- Keeps shoes from under the wheel of a braked swivel castor on a loaded cart.
- Datum: the wheel's axle, 62.5 mm above the floor.
- Wheel: 125 mm diameter, 40 mm wide.
- Castor fork: 59 mm across the outsides of its legs, held by an M10 axle bolt.
- Brake: on one side only, two 10 mm fingers pass inward to the hub, 14 mm above and 14 mm below the axle. They slide 2 mm and must not rub.
- The castor swivels about an upright axis 31 mm ahead of the axle. Everything must stay within 120 mm of that axis.
- Toe caps are 50 to 60 mm high; floor strips up to 25 mm high must pass underneath.
- It carries none of the cart's load, only knocks from shoes.
- 3,000 a year, on wet-mopped floors.

A closed band round the wheel protects from every side as the castor turns. It is 50 x 3 mm S235 flat bar, bent at four corners, so it needs no press tool. The ends butt at the front with a 1 mm gap.

Inside, the band measures 134 x 59 mm. The width fits over the fork's legs, so the axle bolt clamps guard and fork together and no other fixing is needed. The length leaves 4.5 mm before and behind the wheel. The outer corners pass 105 mm from the swivel axis.

Centred on the axle, the band spans 37.5 to 87.5 mm above the floor. A toe cap meets steel before it meets the tread, and a 25 mm strip passes below.

Both sides have a 10.5 mm hole for the axle. The brake's side has two more for the fingers. Zinc plating suits the wet floor.

The model, in CadQuery:

```python
"""Toe guard. A band round the castor wheel, with its ends butted at the front."""

import cadquery as cq

FORK_GAP = 52
GUARD_T = 3
AXLE_HOLE = 10.5
CASTOR_T = 3.5
TOE_GUARD_L, TOE_GUARD_H, TOE_GUARD_R, TOE_GUARD_GAP = 140, 50, 3, 1
PAD_AT = 14
CASTOR_W = FORK_GAP + 2 * CASTOR_T

inside = (
    cq.Workplane("XY")
    .box(TOE_GUARD_L - 2 * GUARD_T, CASTOR_W, TOE_GUARD_H)
    .edges("|Z")
    .fillet(TOE_GUARD_R)
)
gap = (
    cq.Workplane("XY")
    .box(4 * GUARD_T, TOE_GUARD_GAP, TOE_GUARD_H)
    .translate((-TOE_GUARD_L / 2, 0, 0))
)
axle = cq.Workplane("XZ").circle(AXLE_HOLE / 2).extrude(CASTOR_W, both=True)
fingers = (
    cq.Workplane("XZ")
    .pushPoints([(0, -PAD_AT), (0, PAD_AT)])
    .circle(AXLE_HOLE / 2)
    .extrude(CASTOR_W)  # for the brake's fingers
)

band = (
    cq.Workplane("XY")
    .box(TOE_GUARD_L, CASTOR_W + 2 * GUARD_T, TOE_GUARD_H)
    .edges("|Z")
    .fillet(TOE_GUARD_R + GUARD_T)
    .cut(inside)
    .cut(gap)
    .cut(axle)
    .cut(fingers)
)

result = band
```
